A mechanical hand needs a backbone that holds four knuckles and their linear servos in line; 1,000 a year, indoors. Take x across the hand and z from the wrist.

- Knuckle axes (x/z): 37.5/129, 12.5/134, −12.5/129, −37.5/119.
- Knuckles and servos stand on the palm-side face, 3.5 mm below the axes. From each axis toward the wrist: 2 mm dowels at 8.8 and 17.2, an M3 screw at 13, the servo's M2 screws at 42 and 62 mm.
- Wrist tongue, against the back face, 7.5 mm below the axes: M3 screws at ±5.5/6 and ±5.5/16.
- Thumb servo: M2 screws at 25/64 and 25/76. Thumb bracket: M3 screws at 18.5/36.85 and 26/36.85.
- M3 standoffs on the palm side: −25/90, 0/90, −22/14, −34/27, 4/27, −34/45. Cover screws of 2 mm, into bosses on the back face: −25/74, 0/74. A lead passes at −25/66.
- Per finger: a 140 N servo pull 14.5 mm above the face, or 30 N square to it at a tip 92 mm beyond the axis.
- Fingers need free space beside each knuckle.

All the seats lie on two parallel faces, the tongue's and the cover's on the back and the rest on the palm side, so a flat plate does the job: 4 mm 7075-T6, laser cut, then drilled, tapped and reamed in a jig so that knuckles and servos line up.

The body is 86 mm wide and narrows to 40 mm at the wrist. Four tabs, 10 mm wide, carry the knuckles and leave room between the fingers. The weakest place is a tab at its M3 hole, where 6.6 mm of width remains and the section modulus is 17.6 mm³. The 30 N push acts 105 mm away: 3,150/17.6 = 179 MPa. The servo's pull gives 140 × 16.5/17.6 = 131 MPa. 7075-T6 carries both with a wide margin, which a soft sheet alloy would not.

Six M3 threads take standoffs for a board and a shell, and a 7 mm hole passes a lead to the back.

The part in build123d (millimetres):

```python
"""Palm frame."""

import math
from dataclasses import dataclass
from build123d import *

SLIP = 0.03
CLEAR = {2: 2.4, 2.5: 2.9, 3: 3.4, 4: 4.5, 5: 5.5, 6: 6.6, 8: 9}


def polar(r, angle):
    return r * math.cos(math.radians(angle)), r * math.sin(math.radians(angle))


FINGER_PITCH = 25
FINGERS = {"index": (1.5, 129, 25, 61), "middle": (0.5, 134, 31, 61), "ring": (-0.5, 129, 31, 51), "little": (-1.5, 119, 25, 42)}
SWING_AXIS = (25, 12)
THUMB_HUB = (11, 40, 56)
PIN = 2
SIDE_PLAY = 0.15
LEVER_ANGLE = 37
FRAME_FACE = -3.5
FRAME_SHEET = 4
FRAME_TAB = 10
TAB_END = -6.3
KNUCKLE_SCREW = -13
KNUCKLE_DOWELS = (-8.8, -17.2)
PUSHER_NOSE = (5.6, 1.5)
SLEEVE_HEAD = (8, 5)
SLEEVE_FLOOR = 3
SERVO_FRONT = 59
SERVO_SCREWS = (5, 17)
BRACKET = 6
BRACKET_SCREWS = (18.5, 26)
FRAME_SCREWS = [(x, z) for x in (-5.5, 5.5) for z in (6, 16)]
BACK_BOSSES, PALM_POSTS = [(-25, 74), (0, 74)], [(-25, 90), (0, 90), (-22, 14)]
HAND_POSTS = [(-34, 27), (4, 27), (-34, 45)]
BUTTON_LEAD = (-25, 66, 7)


@dataclass(eq=False)
class Pusher:
    """A digit's linear servo. Its rod only pulls, by a sleeve that slides on it, and a spring opens the digit:
    a knock on the back folds the digit and leaves the lead screw unloaded."""

    size: tuple  # height, length, catalogue stroke
    seat: float  # y of its foot
    front: float
    axis: float  # y of its rod
    screws: tuple
    lever: float
    stroke: float
    spring: tuple  # active coils, free length
    swings: tuple  # of the knuckle, the middle joint and the coupler, until the sleeve lands on the servo's nose

    def __post_init__(self):
        self.pin, self.give = polar(self.lever, LEVER_ANGLE), self.stroke + 0.2
        self.sleeve_rear = self.front + PUSHER_NOSE[1] + self.give
        self.rod_end, self.shoulder = self.sleeve_rear + SLEEVE_FLOOR, round(self.pin[1] - SLEEVE_HEAD[1] / 2, 1)
        self.lead = (0, self.seat + self.size[0], self.front - self.size[1] + 5)
        self.screw_seats = [(0, self.seat - FRAME_SHEET, z) for z in self.screws]


FINGER_PUSHER = Pusher((18, 36, 16), FRAME_FACE, -32, 11, (-42, -62), 12.5, 15.6, (20, 55), (78, 73.5, 74))
FREE = PIN + SLIP
KNUCKLES = {name: Pos(place * FINGER_PITCH, 0, knuckle) for name, (place, knuckle, _, _) in FINGERS.items()}
BRACKET_AT = Pos(0, 0, THUMB_HUB[1] - SIDE_PLAY - BRACKET)
BRACKET_SPOTS = [(x, BRACKET_AT.position.Z + BRACKET / 2) for x in BRACKET_SCREWS]


def frame_holes():
    """Plain holes, threads and dowel holes of the palm frame, as (x, z, diameter)."""
    along = lambda offsets: [(k.position.X, k.position.Z + z) for k in KNUCKLES.values() for z in offsets]
    plain = [(*p, CLEAR[3]) for p in FRAME_SCREWS + BRACKET_SPOTS + along([KNUCKLE_SCREW])] + [BUTTON_LEAD]
    plain += [(*p, CLEAR[2]) for p in along(FINGER_PUSHER.screws) + BACK_BOSSES + [(SWING_AXIS[0], SERVO_FRONT + z) for z in SERVO_SCREWS]]
    return plain, [(*p, 3) for p in PALM_POSTS + HAND_POSTS], [(*p, FREE) for p in along(KNUCKLE_DOWELS)]


def frame_outline():
    """The palm frame lies flat, its palm side down at z = 0: its y is the hand's z."""
    corners = [(-20, 1), (20, 1), (43, 22), (43, 92)]
    for k in KNUCKLES.values():
        x, end = k.position.X, k.position.Z + TAB_END
        corners += [(x + side * FRAME_TAB / 2, z) for side, z in ((1, 96), (1, end), (-1, end), (-1, 96))]
    with BuildSketch() as outline:
        Polygon(*corners, (-43, 92), (-43, 22), align=None)
        fillet(outline.vertices(), 1.5)
    return outline.sketch


plain, threads, dowels = frame_holes()
with BuildPart() as frame:
    extrude(frame_outline(), FRAME_SHEET)
    for x, z, d in plain + threads + dowels:
        with Locations((x, z)):
            Hole(d / 2)

result = frame.part
```
